- Job: the foot of a picking robot's welded frame. It ties four posts together and bolts the robot to the customer's stand.
- Datum: centre of the part, x across, y front to rear.
- Posts: steel tube, 76 mm square with a 6 mm wall, standing on the top face at x ±462, y ±572.5. Their upper ends are closed by the beams.
- Stand: four M12 screws at x ±462, y ±482.5, tightened from above.
- Room on the stand: 1,150 x 1,400 mm.
- Load: the whole robot weighs 220 kg and shakes with every pick. Up to 440 N comes down a post.
- Environment: indoor hall, wet at times.
- Number: 30 a year.

The part is a flat sheet with holes, so it is cut by laser from mild steel, welded under the posts and painted with the frame. No edge needs machining.

The sheet is 6 mm thick, like the walls of the posts. The outline is 1,030 x 1,251 mm, 15 mm beyond the posts all round, which leaves a ledge for the outer welds and stays inside the stand.

Each post is closed at the top, so a 12 mm hole under it lets the hot air out during welding. The four stand holes are 13.5 mm. Their centres lie 52 mm from the post's face, which leaves 40 mm beside a 24 mm washer for a socket.

The part in FreeCAD (millimetres):

```python
"""Bench top."""

import FreeCAD as App
import Part
from FreeCAD import Vector

TUBE = 76
FRAME_W, FRAME_REAR = 1000, 421
FRAME_FRONT = -800
BENCH_T, BENCH_RIM, BENCH_R, ANCHOR_D, ANCHOR_AT, VENT_D = 6, 15, 15, 13.5, 90, 12  # the posts are welded on the bench top
FRAME_D = FRAME_REAR - FRAME_FRONT

width = FRAME_W + 2 * BENCH_RIM
depth = FRAME_D + 2 * BENCH_RIM
bench = Part.makeBox(width, depth, BENCH_T, Vector(-width / 2, -depth / 2, 0))
corners = [e for e in bench.Edges if abs(e.CenterOfMass.z - BENCH_T / 2) < 0.01]
bench = bench.makeFillet(BENCH_R, corners)

# a vent under each post, and beside it a hole for the line's own stand
holes = []
for sx in (-1, 1):
    for sy in (-1, 1):
        x = sx * (FRAME_W - TUBE) / 2
        y = sy * (FRAME_D - TUBE) / 2
        holes.append(Part.makeCylinder(VENT_D / 2, BENCH_T + 2, Vector(x, y, -1)))
        holes.append(Part.makeCylinder(ANCHOR_D / 2, BENCH_T + 2, Vector(x, y - sy * ANCHOR_AT, -1)))

result = bench.cut(holes)
Part.show(result)
```
